Two cable plugs side by side on a motor drive must both be earthed to its aluminium housing, and not by way of circuit-board tracks. Datum: board's top face, z up; y from the centreline between the plugs, x along the plugs from the contacts' middle.
- Each plug's earth clip grips a contact 5 mm long in x and 8 mm wide in y, centred at y ±23.4. Power blades stand 11 mm high; earth must make first and break last.
- Solder holes: 1.6 mm, at y ±27, x ±1.3, board 1.6 mm thick.
- The housing has a bare seat facing down at z 1.05, with an M4 thread at x 3.7, y 5.3 and an M3 screw passing at x 3.7, y -5.3. Insulating film covers the board to z 0.25, but only out to y ±13.2. Board and film have a 9 mm hole under the M4 thread, for the screw's head.
- Round socket feet, 10 mm across, stand at y 0, x -6.5 and +14.
- 5,000 a year, repeated plugging.

One strip can serve both plugs and the housing, so the earth path has no joint but the M4 screw. I stamp it from 0.8 mm brass C260, which exactly fills the space between film and seat, and silver-plate it for the sliding contacts.

The middle is a flat plate clamped against the bare seat, with a 4.3 mm hole for the earth screw and 3.4 mm for the passing one. Its front edge is waisted and its rear edge stops at x 7.7, which leaves 1.3 mm to each socket foot. Beyond the film, the strip runs on to each bridge only 0.25 mm above bare board, so the board's top face must be kept free of tracks there.

At each end the strip rises into a bridge 8 mm wide and 15 mm high. That is 4 mm above the power blades, so earth leads on plugging and trails on pulling. Bends have a 0.8 mm inside radius, equal to the thickness.

Each bridge's outer leg ends in two 1.2 mm tails soldered in the board, which steady it against the plug.

CAD program (FreeCAD, mm):

```python
"""Earth contact. One strip: a bridge for each plug, and between them a plate that is screwed to the housing, metal to metal. The board's top is z = 0."""

import FreeCAD as App
import Part
from FreeCAD import Vector
from math import sin, tan

CLEAR = {3: 3.4, 4: 4.5, 6: 6.6}  # ISO 273 medium
PIN_PITCH = 7.8
SOCKET_Y = 3 * PIN_PITCH
FOIL_T = 0.25
RIDGE_SCREWS = [(192.2, -5.3), (210.5, 7), (210.5, -7)]  # M3; x here and in BOND_AT is from the drive's flange, and only the first passes this part
BOND_AT = (192.2, 5.3)
BLADE_H = 11
BLADE_T = 0.8
LEG_W = 1.2
LEG_L = 2.8
LEG_PITCH = 2.6
EARTH_X, EARTH_W, EARTH_SPAN, EARTH_H, EARTH_BEND = 188.5, 5, 8, BLADE_H + 4, 0.8  # earth makes first and breaks last
BOND_X = (188.3, 196.2)
BOND_HALF = 13.5
BOND_WAIST = 7
BOND_HOLES = [(BOND_AT, 4.3), (RIDGE_SCREWS[0], CLEAR[3])]

X, Y, Z = Vector(1, 0, 0), Vector(0, 1, 0), Vector(0, 0, 1)


def rounded(corners, x_dir=X, y_dir=Y):
    """A face through (x, y, corner radius) points."""
    points = [x_dir * x + y_dir * y for x, y, r in corners]
    bends = []
    for i, (x, y, r) in enumerate(corners):
        corner = points[i]
        if r:
            back = (points[i - 1] - corner).normalize()
            ahead = (points[(i + 1) % len(points)] - corner).normalize()
            half = back.getAngle(ahead) / 2
            middle = corner + (back + ahead).normalize() * (r / sin(half) - r)
            bends.append((corner + back * (r / tan(half)), middle, corner + ahead * (r / tan(half))))
        else:
            bends.append((corner, None, corner))
    edges = []
    for i, (start, middle, end) in enumerate(bends):
        edges.append(Part.LineSegment(bends[i - 1][2], start).toShape())
        if middle is not None:
            edges.append(Part.Arc(start, middle, end).toShape())
    return Part.Face(Part.Wire(edges))


def about(middle, size):
    return middle - size / 2, middle + size / 2


def both(half):
    return -half, half


def solder_legs(width, root, tip):
    """The end of a contact with its two legs, from +x to -x: (x, y, radius)."""
    outer, inner = (LEG_PITCH + LEG_W) / 2, (LEG_PITCH - LEG_W) / 2
    half = [(width / 2, root, 0.25), (outer, root, 0.25), (outer, tip, 0.4), (inner, tip, 0.4), (inner, root, 0.4)]
    return half + [(-x, y, r) for x, y, r in half[::-1]]


def bond_plate(side):
    """One half of the earth contact's plate, from its middle along the rear edge and from the strip along the front edge: (x, y, radius)."""
    front, rear = about(0, EARTH_W)
    waist, back = (x - EARTH_X for x in BOND_X)
    return [(back, side * BOND_HALF, 2), (rear, side * BOND_HALF, 1)], [(front, side * BOND_WAIST, 1), (waist, side * (BOND_WAIST - 3), 1)]


near, far = about(SOCKET_Y, EARTH_SPAN)
outer, roof, bar = EARTH_BEND + BLADE_T, EARTH_H - BLADE_T, FOIL_T + BLADE_T
section = [(BOND_HALF + 2, FOIL_T, 0), (near + BLADE_T, FOIL_T, outer), (near + BLADE_T, roof, EARTH_BEND), (far - BLADE_T, roof, EARTH_BEND), (far - BLADE_T, -LEG_L, 0),
           (far, -LEG_L, 0), (far, EARTH_H, outer), (near, EARTH_H, outer), (near, bar, EARTH_BEND), (BOND_HALF + 2, bar, 0)]
(rear, front), (other_rear, other_front) = bond_plate(1), bond_plate(-1)
ends = [(x, BOND_HALF + 2, 0) for x in both(EARTH_W / 2)[::-1]]

bridge = rounded(section, Y, Z).extrude(X * (2 * EARTH_W)).translated(X * -EARTH_W)
outline = rounded([(-EARTH_W / 2, EARTH_H, 0), (EARTH_W / 2, EARTH_H, 0), *solder_legs(EARTH_W, 0, -LEG_L)], X, Z)
bridge = bridge.common(outline.extrude(Y * (2 * far)))
plate = rounded([*rear, *ends, *front, *other_front[::-1], *[(x, -y, r) for x, y, r in ends[::-1]], *other_rear[::-1]])
plate = plate.extrude(Z * BLADE_T).translated(Z * FOIL_T)
contact = plate.fuse([bridge, bridge.mirror(Vector(0, 0, 0), Y)]).removeSplitter()
for (x, y), d in BOND_HOLES:
    contact = contact.cut(Part.makeCylinder(d / 2, 2 * bar, Vector(x - EARTH_X, y, 0)))

result = contact
Part.show(result)
```
